Gate over a vibrating rail: screws hanging by their heads pass, all others stay in the hopper.

- Datum: middle of the rail's top.
- Rail: 11.3 wide over all; it rises and falls by less than 0.1.
- Screw: M3 x 10, head 5.6 across and 2.4 high.
- The plate lies flat on a hopper wall with a slot 13.6 wide, open upward, which it must close to stray screws.
- Two M3 threads in front of the wall, on the side away from the plate, at (±26, 48).
- A brush 36 long swings 43 degrees each way about an 8 mm shaft, 62 above the rail. It starts 1 mm behind the plate, so screw heads must stay out of its sweep.
- The gate's height must be set with sample screws.
- Dry, with steel rubbing on it. 400 a year.

The opening does the sorting. It is 6.6 mm wide and ends 2.7 mm above the rail, so a seated head has 0.5 mm at each side and 0.3 mm above. A screw lying down is over 4 mm high at its head and can't enter.

The rest of the lower edge hangs 0.7 mm above the rail, clear of its movement but too low for a 3 mm shank. The plate is 38 mm wide there and covers the slot well past both sides. It reaches 54.7 mm up, which leaves 3.3 mm under the brush's shaft.

The fixing screws sit in two ears that widen the top to 62 mm, outside the brush's sweep. Their holes are upright slots with 1.5 mm of travel each way, enough to set the gate by a sample screw.

It is flat 1.5 mm stainless 304, laser-cut and tumbled. The material needs no coat, which would wear off at the opening and change its height.

CAD program (OpenSCAD, mm):

```openscad
// Passage plate. y = 0 is the top of the rail. Its screws sit in two ears, beyond the brush's swing.

$fn = 96;

SIDES = [-1, 1];
CLEAR = 3.4;  // M3, ISO 273 medium
SHEET = 1.5;  // the plate's thickness
HEAD_D = 5.6;
HEAD_H = 2.4;
RAIL_Z = 186;
GATE_W = 38;
GATE_H = 54;
GATE_PLAY = 0.3;
GATE_EAR = 14;
GATE_SCREW_Z = 234;
BRIDGE_W = 62;
BRIDGE_SCREW_X = 26;

GATE_Y = 0.7;  // lower edge
CORNER_R = 2;
SLOT_L = 3;  // between the centres of its ends

// Rounds outer and inner corners alike.
module round_corners(r) {
    offset(r = r) offset(r = -2 * r) offset(delta = r) children();
}

module slot() {
    hull()
        for (s = SIDES)
            translate([0, s * SLOT_L / 2]) circle(d = CLEAR);
}

module outline() {
    difference() {
        round_corners(CORNER_R)
            union() {
                translate([-GATE_W / 2, GATE_Y])
                    square([GATE_W, GATE_H]);
                translate([-BRIDGE_W / 2, GATE_Y + GATE_H - GATE_EAR])
                    square([BRIDGE_W, GATE_EAR]);
            }
        square([HEAD_D + 1, 2 * (HEAD_H + GATE_PLAY)], center = true);
        for (s = SIDES)
            translate([s * BRIDGE_SCREW_X, GATE_SCREW_Z - RAIL_Z]) slot();
    }
}

module plate() {
    linear_extrude(height = SHEET) outline();
}

plate();
```
